This part closes an indoor robot's body off from its left wheel and carries a floor sensor; 40 are needed a year. Measured from the floor under the axle (x outboard, y rearward, z up), the tyre is 194 mm across, spans x = 124 to 154 and is centred at y 0, z 97. Tyre and a 72 mm brake, at x = 110 to 124, move 13 mm up and down, and their carrier reaches x = 110 above z 46. The shell's round arch has a radius of 122 about y -4, z 97 and is open from x = 111.5; the body's half width is 135 at z 25 and 154 at z 157 to 190, with 2.5 mm walls. Fixing points are M3 threads in a tray, top at z 38 and edge at x = 111, at (104, -36) and (104, 38), and a 2.6 mm hole in a plate, underside at z 212 and edge at x = 108, at (102, -35). The sensor, 13 x 25 mm with two 2.2 mm screws 18 apart, sits at (104, -78, 105) and looks 25 degrees down and 19 outboard.

The well carries only its own weight and a sensor, but it has a curved fender, ears and a slanted seat. Sintered PA12 makes all that in one piece without a tool, and black powder needs no paint.

A flat 2 mm wall stands at x = 112, 2 mm clear of the moving carrier. The fender, also 2 mm, has an outer radius of 121.5, which leaves a 0.5 mm seam to the arch. With the wheel fully up, the tyre's top reaches z 207 and the fender's inside z 216.5, so about 9 mm remain. The fender is trimmed 3.5 mm inside the body's skin, clear of the shell wall.

The brake passes through a slot 75 wide and 101 high: its 72 mm, the 26 mm of travel and 1.5 mm all round. Two 4 mm ears take screws into the tray. A 9 mm deep ear under the upper plate takes a tapping screw. The sensor's boss has a 9 mm sight hole along the beam and two 1.7 mm pilots.

CAD program (build123d, mm):

```python
"""Left wheel well."""

import functools
import math
from build123d import *

BODY = [  # z, half width, front, rear
    (25, 135, -86, 123), (58, 143, -125, 134), (91, 149, -150, 142), (124, 152, -162, 148), (157, 154, -167, 151),
    (190, 154, -166, 149), (223, 150, -162, 143), (256, 140, -156, 133), (289, 125, -147, 121)]
FULLNESS = 3.35  # of the rounded-square plan: 2 is an ellipse
RIM_Z = BODY[-1][0]
WALL = 2.5
SEAM = 0.5
LAP_ROOT = 1.2
ARCH_Y = -4
ARCH_R = 122
WELL_X = 112
WELL_WALL = 2
WELL_REACH = 145
WELL_FEET, WELL_EAR, WELL_FOOT_T, WELL_HEAD, WELL_HEAD_T = [(104, -36), (104, 38)], 10, 4, (102, -35), 9  # ears on the tray and under the upper plate
NOSE_EYE_Z = 90
NOSE_EYE_Y = -147
FRONT_CLIFF, REAR_CLIFF = ((104, -78, 105), 19, 25), ((96, 118, 140), 165, 25)
NOSE_CLIFF_DIP, NOSE_CLIFF_BACK = 28, 11  # of another floor sensor, in the robot's nose and not on this part
CLIFF = (13, 25)
CLIFF_EYE_D = 9
CLIFF_SCREWS = [(0, -9), (0, 9)]
TYRE_D = 194
AXLE_Z = TYRE_D / 2
BRAKE_D = 72
PLATE_T = 3
TRAY_Z = 35
UPPER_Z = 212
TRAY_TOP = TRAY_Z + PLATE_T
TRAVEL = 13
CLEAR = {2: 2.4, 2.2: 2.6, 2.5: 2.9, 3: 3.4, 4: 4.5, 5: 5.5}
PILOT = 1.7  # for 2.2 tapping screws in PA12


def level(z):
    return Plane.XY.offset(z)


def across(x):
    """The plane at x, with y and z as its axes."""
    return Plane.YZ.offset(x)


def raise_sketch(sketch, plane, length, mode):
    extrude(sketch.sketch, amount=abs(length), dir=plane.z_dir * math.copysign(1, length), mode=mode)


def pins(plane, spots, d, length, mode=Mode.ADD):
    with BuildSketch(plane) as sketch:
        with Locations(*spots):
            Circle(d / 2)
    raise_sketch(sketch, plane, length, mode)


def holes(plane, spots, d, depth):
    pins(plane, spots, d, depth, Mode.SUBTRACT)


def pads(plane, spots, size, length, radius=0, mode=Mode.ADD):
    with BuildSketch(plane) as sketch:
        with Locations(*spots):
            if radius >= min(size) / 2:
                SlotOverall(max(size), min(size), rotation=0 if size[0] > size[1] else 90)
            elif radius:
                RectangleRounded(*size, radius)
            else:
                Rectangle(*size)
    raise_sketch(sketch, plane, length, mode)


def pockets(plane, spots, size, depth, radius=0):
    pads(plane, spots, size, depth, radius, Mode.SUBTRACT)


def block(xs, ys, zs, mode=Mode.ADD):
    pads(level(zs[0]), [(sum(xs) / 2, sum(ys) / 2)], (abs(xs[1] - xs[0]), abs(ys[1] - ys[0])), zs[1] - zs[0], mode=mode)


def plan(half, front, rear, z):
    """The body's rounded-square outline at one height."""
    points = []
    for k in range(33):
        s, c = math.sin(k * math.pi / 16), math.cos(k * math.pi / 16)
        r = (abs(s) ** FULLNESS + abs(c) ** FULLNESS) ** (-1 / FULLNESS)
        points.append(Vector(half * r * c, (front + rear) / 2 + (rear - front) / 2 * r * s, z))
    way = Vector(0, (points[1] - points[0]).length * 0.98, 0)
    return Wire([Edge.make_spline(points[k:k + 17], [way * turn, way * -turn], parameters=list(range(17)), scale=False) for k, turn in ((0, 1), (16, -1))])


@functools.cache
def skin(depth=0):
    """The body as one solid, or what lies deeper than depth under its sides."""
    sections = []
    for k, (z, *sizes) in enumerate(BODY):
        below, above = BODY[max(k - 1, 0)], BODY[min(k + 1, len(BODY) - 1)]
        steps = [depth * math.hypot(1, (above[i] - below[i]) / (above[0] - below[0])) for i in (1, 2, 3)]
        sections.append(plan(sizes[0] - steps[0], sizes[1] + steps[1], sizes[2] - steps[2], z))
    return Solid.make_loft(sections)


def under_skin(part, depth=LAP_ROOT):
    """What a boss or rib keeps inside the wall that it grows from."""
    with BuildPart() as kept:
        add(part)
        add(skin(depth), mode=Mode.INTERSECT)
    return kept.part


def cliff_seat(at, splay, dip, side=1):
    """The plane that a cliff sensor is screwed to; its beam runs against the normal."""
    splay, dip = math.radians(splay), math.radians(dip)
    beam = Vector(side * math.sin(splay) * math.cos(dip), -math.cos(splay) * math.cos(dip), -math.sin(dip))
    return Plane((side * at[0], *at[1:]), x_dir=beam.cross(Vector(0, 0, 1)).normalized(), z_dir=-beam)


def cliff_holes(seat):
    holes(seat, [(0, 0)], CLIFF_EYE_D, -50)
    holes(seat, CLIFF_SCREWS, PILOT, -8)


NOSE_CLIFF = cliff_seat((0, NOSE_EYE_Y, NOSE_EYE_Z), 0, NOSE_CLIFF_DIP).offset(NOSE_CLIFF_BACK)
CLIFF_SEATS = [cliff_seat(*sensor, side) for sensor in (FRONT_CLIFF, REAR_CLIFF) for side in (1, -1)] + [NOSE_CLIFF]

with BuildPart() as fender:
    pins(across(WELL_X + 1), [(ARCH_Y, AXLE_Z)], 2 * (ARCH_R - SEAM), WELL_REACH - WELL_X - 1)
    holes(across(WELL_X), [(ARCH_Y, AXLE_Z)], 2 * (ARCH_R - SEAM - WELL_WALL), 60)
    add(skin(WALL + 1), mode=Mode.INTERSECT)
with BuildPart() as cliff_boss:  # the front sensor looks out ahead of the tyre
    pads(CLIFF_SEATS[0], [(0, 0)], CLIFF, -50, 3)
    block((0, WELL_X + 1), (-200, 0), (0, RIM_Z), Mode.INTERSECT)
with BuildPart() as well:
    pins(across(WELL_X), [(ARCH_Y, AXLE_Z)], 2 * (ARCH_R - SEAM), WELL_WALL)
    add(skin(), mode=Mode.INTERSECT)
    add(fender.part)
    add(under_skin(cliff_boss.part, WALL + 1))
    cliff_holes(CLIFF_SEATS[0])
    pockets(across(WELL_X), [(0, AXLE_Z)], (BRAKE_D + 3, BRAKE_D + 3 + 2 * TRAVEL), WELL_WALL, BRAKE_D)  # the brake rises and falls in it
    for spots, z, height in ((WELL_FEET, TRAY_TOP, WELL_FOOT_T), ([WELL_HEAD], UPPER_Z, -WELL_HEAD_T)):
        pins(level(z), spots, WELL_EAR, height)
        for x, y in spots:
            block((x, WELL_X + 1), (y - WELL_EAR / 2, y + WELL_EAR / 2), (z, z + height))
    holes(level(TRAY_TOP), WELL_FEET, CLEAR[3], WELL_FOOT_T)
    holes(level(UPPER_Z), [WELL_HEAD], PILOT, -WELL_HEAD_T)

result = well.part
```
